600 a year of the bracket that hangs a camera rail under a drone's hub.

- Datum: the rail's axis, which is level.
- Above: a 2 mm plate whose underside is 27.5 mm over the axis. Two M2.5 screws, 6 mm long, come down through it, 12 mm to each side of the axis and in one line across the rail.
- The rail is 12 mm in diameter and is held in a rubber ring. The ring needs a round hole of 14.5 mm, 5 mm long.
- Load: 55 N up or down, when the camera hangs at the rail's far end and the drone climbs at full thrust, and 20 N along the rail.
- The camera's clamps slide along the rail on both sides of the bracket, so it should be short along the rail.
- Light, outdoors, dry.

The rubber ring asks for 5 mm of length, and that suits a flat piece: the whole outline is milled from 6061-T6 in one direction, 5 mm thick.

A ring 18 mm outside leaves 1.75 mm round the hole. Two struts, about 2.6 mm thick, spread from it to a bar 30 mm wide under the plate, and the space between them is cut out to save mass.

The worst load is along the rail, across the thin direction. At the top of the window, 20 N × 20 mm = 400 N mm bends the two struts to about 18 MPa, which is little for this alloy.

The bar is 7.5 mm deep so that it can hold blind M2.5 threads, 5.2 mm long against 4 mm of screw. They are drilled and tapped from above in a jig.

The model, in FreeCAD:

```python
"""Rail hanger."""

import math
import FreeCAD as App
import Part
from FreeCAD import Vector

TAP_DRILL = {2: 1.6, 2.5: 2.05, 3: 2.5, 6: 5}
DRILL_POINT = 118
RAIL_DROP = 27.5
HANGER_T = 5
HANGER_D = 18
HANGER_HALF = 15
HANGER_BAR = 6.5
HANGER_SCREW = 12
HANGER_STRUT = 2.5
HANGER_THREAD, HANGER_DRILL = 5.2, 5.9
GROMMET_D = 14.5


def on_face(points):
    """Profile points on the hanger's face at y = -HANGER_T / 2."""
    return [Vector(x, -HANGER_T / 2, z) for x, z in points]


def rounded(points, radius):
    """A polygon with round corners, through the hanger's thickness."""
    corners = on_face(points)
    face = Part.Face(Part.makePolygon(corners + corners[:1]))
    block = face.extrude(Vector(0, HANGER_T, 0))
    edges = [e for e in block.Edges if e.BoundBox.YLength > HANGER_T / 2]
    return block.makeFillet(radius, edges)


def point_of(d, angle=DRILL_POINT):
    """The length of a drill's point."""
    return d / 2 / math.tan(math.radians(angle / 2))


def blind_thread(size, thread, drill, point=DRILL_POINT):
    """A blind tapped hole, from z = 0 down."""
    core = TAP_DRILL[size] / 2
    tip = point_of(2 * core, point)
    hole = Part.makeCylinder(size / 2, thread, Vector(0, 0, -thread))
    bore = Part.makeCylinder(core, drill, Vector(0, 0, -drill))
    cone = Part.makeCone(0, core, tip, Vector(0, 0, -drill - tip))
    return hole.multiFuse([bore, cone]).removeSplitter()


HANGER_HOLES = [Vector(s * HANGER_SCREW, 0, RAIL_DROP) for s in (1, -1)]

bar, ring = RAIL_DROP - HANGER_BAR, HANGER_D / 2
inner = HANGER_HALF - HANGER_STRUT - 0.5

outline = on_face([(ring, 0), (HANGER_HALF, bar), (HANGER_HALF, RAIL_DROP), (-HANGER_HALF, RAIL_DROP), (-HANGER_HALF, bar), (-ring, 0)])
bottom = Part.Arc(outline[-1], Vector(0, -HANGER_T / 2, -ring), outline[0]).toShape()
profile = Part.Face(Part.Wire(Part.makePolygon(outline).Edges + [bottom]))
hanger = profile.extrude(Vector(0, HANGER_T, 0))

hanger = hanger.cut(Part.makeCylinder(GROMMET_D / 2, HANGER_T, Vector(0, -HANGER_T / 2, 0), Vector(0, 1, 0)))
hanger = hanger.cut(rounded([(ring, ring + 1), (inner, bar - 1), (-inner, bar - 1), (-ring, ring + 1)], 2))

thread_hole = blind_thread(2.5, HANGER_THREAD, HANGER_DRILL)
for position in HANGER_HOLES:
    hanger = hanger.cut(thread_hole.translated(position))

result = hanger
Part.show(result)
```
